One end of this strap is fixed to the front of a power module; a clamp that slides along it holds the mains cord behind its plug.
- Anchor: a slot 3.6 x 5.3 mm in a 1.2 mm steel plate, 4.6 mm of room behind. The plate's front face is 5.8 mm ahead of the panel. Fit from the front, without tools.
- Clamp: a channel 5.5 wide and 1.6 deep. Its pawl's tooth is 2 wide, 1.45 to 3.45 from one side, and stops 0.8 above the channel's floor. The clamp meets the plug up to 12.5 nearer the panel than this tooth.
- Plugs stand 30 to 50 mm out of the panel.
- Pull: 50 N along the strap.
- With no cord in, nothing may stand out more than 40 mm. A fan opening lies level with the slot, 28.5 to 37.5 mm to its left. The fan's blades turn 10.8 mm behind the panel's front face.
- Flame-retardant; 100,000 a year.

Moulded PA6 V0 bends, snaps and carries teeth in one piece. The band is 5 x 1.1 mm, with ratchet notches 0.5 deep every 2 mm along 62 mm, enough for the longest plug. The notches cover 3.5 mm of the width, where the pawl runs; the other 1.5 mm stays a smooth rail. At a notch 3.75 mm² is left, so 50 N makes 13 MPa.

The head is an arrow. Its wings fold in through the slot and spring out 0.5 mm past each edge, while a 6.8 mm wide plate stops it in front. The wings are 0.7 mm thick at the root and 2.15 mm long, so folding them in by 0.5 mm strains them 1.5 x 0.7 x 0.5 / 2.15² = 11% by the beam formula. Dry PA6 yields at about 4%. The straps must therefore take up moisture before they are fitted, as cable ties do, and the snap needs testing too.

Moulded straight, the strap would stand out over 80 mm when unused. I mould it as a loop that curls back to the panel, with its tail resting in the fan opening, and it stays within 33 mm. The tail ends 1.9 mm behind the panel's front face, 10.8 - 1.9 = 8.9 mm short of the blades, but nothing stops it there: a light push on the loop sends it into them. This must change. The curve of 14.2 mm radius must run on to the tail, through 231° instead of 126°, in place of the last curve of 44 mm radius. The strap keeps its length and the loop its 33 mm, but the tail then lies along the panel, 3 mm ahead of it and 22 mm left of the slot, and no longer points into the opening. Straightening the tightest curve, 14.2 mm radius, strains the nylon 3.9%. That is the trade-off, and it needs testing on dry parts.

The part in FreeCAD (millimetres):

```python
"""Retainer strap. The origin is the middle of the slot, on the plate's front face, 5.8 mm ahead of the panel; y runs toward the panel and z up."""

import FreeCAD as App
import Part
from FreeCAD import Vector
from math import cos, degrees, radians, sin

BRACKET_T = 1.2
ANCHOR_SLOT = (3.6, 5.3)
ANCHOR_T = 1.6
ANCHOR_W = 6.8
STRAP_T, STRAP_W, STRAP_RAIL, TOOTH, TOOTH_PITCH = 1.1, 5, 1.5, 0.5, 2
STRAP_RUN = [(16, 30), (None, 11), (14.2, 126), (44, 34)]
SLIDER_AT = 10


def run_length(radius, run):
    """Length of one run: an arc of so many degrees, or a straight."""
    return radius * radians(run) if radius else run


def strap_place(along):
    """A place on the strap, x toward the tail and y toward its smooth side."""
    place = App.Placement(Vector(0, -ANCHOR_T, 0), App.Rotation(Vector(0, 0, 1), -90))
    for radius, run in STRAP_RUN:
        step = min(along, run_length(radius, run))
        if radius:
            turn = step / radius
            end = Vector(radius * sin(turn), -radius * (1 - cos(turn)), 0)
            place = place * App.Placement(end, App.Rotation(Vector(0, 0, 1), -degrees(turn)))
        else:
            place = place * App.Placement(Vector(step, 0, 0), App.Rotation())
        along -= step
    return place


def strap_point(along, side):
    """A point beside the middle line of the strap."""
    return strap_place(along).multVec(Vector(0, side, -STRAP_W / 2))


def prism(points, height):
    """A polygon extruded up from the strap's lower edge."""
    corners = [Vector(x, y, -STRAP_W / 2) for x, y in points]
    return Part.Face(Part.makePolygon(corners + corners[:1])).extrude(Vector(0, 0, height))


PAWL_AT = STRAP_RUN[0][0] * radians(STRAP_RUN[0][1]) + SLIDER_AT

strap = Part.makeBox(ANCHOR_W, ANCHOR_T, STRAP_W, Vector(-ANCHOR_W / 2, -ANCHOR_T, -STRAP_W / 2))

edge, seat = ANCHOR_SLOT[0] / 2, BRACKET_T + 0.15  # arrow head; the steps of its wings centre it in the slot
half = [(0.5, 0), (0.5, 3.5), (edge - 0.65, 1.6), (edge - 0.65, 0.5), (edge - 0.1, 0.5), (edge - 0.1, seat), (edge + 0.5, seat), (0.85, 4.3)]
arrow = prism(half + [(-x, y) for x, y in half[::-1]], STRAP_W)
strap = strap.fuse(arrow)

# the strap itself, run by run from its anchor plate to the tail
start, side = 0, STRAP_T / 2
for radius, run in STRAP_RUN:
    end = start + run_length(radius, run)
    middle = (start + end) / 2
    a, b = strap_point(start, side), strap_point(end, side)
    c, d = strap_point(end, -side), strap_point(start, -side)
    if radius:
        outline = [
            Part.Arc(a, strap_point(middle, side), b),
            Part.LineSegment(b, c),
            Part.Arc(c, strap_point(middle, -side), d),
            Part.LineSegment(d, a),
        ]
        band = Part.Wire([curve.toShape() for curve in outline])
    else:
        band = Part.makePolygon([a, b, c, d, a])
    strap = strap.fuse(Part.Face(band).extrude(Vector(0, 0, STRAP_W)))
    start = end
strap = strap.removeSplitter()

# ratchet teeth, under a smooth rail
face = -STRAP_T / 2
gap = prism(
    [(-1.5, face - 0.1), (0, face - 0.1), (0, face + TOOTH), (-0.4, face + TOOTH)],
    STRAP_W - STRAP_RAIL,
)
gaps = []
for k in range(-7, 25):
    tooth_gap = gap.copy()
    tooth_gap.Placement = strap_place(PAWL_AT + 0.1 + k * TOOTH_PITCH)
    gaps.append(tooth_gap)
strap = strap.cut(gaps).removeSplitter()

result = strap
Part.show(result)
```
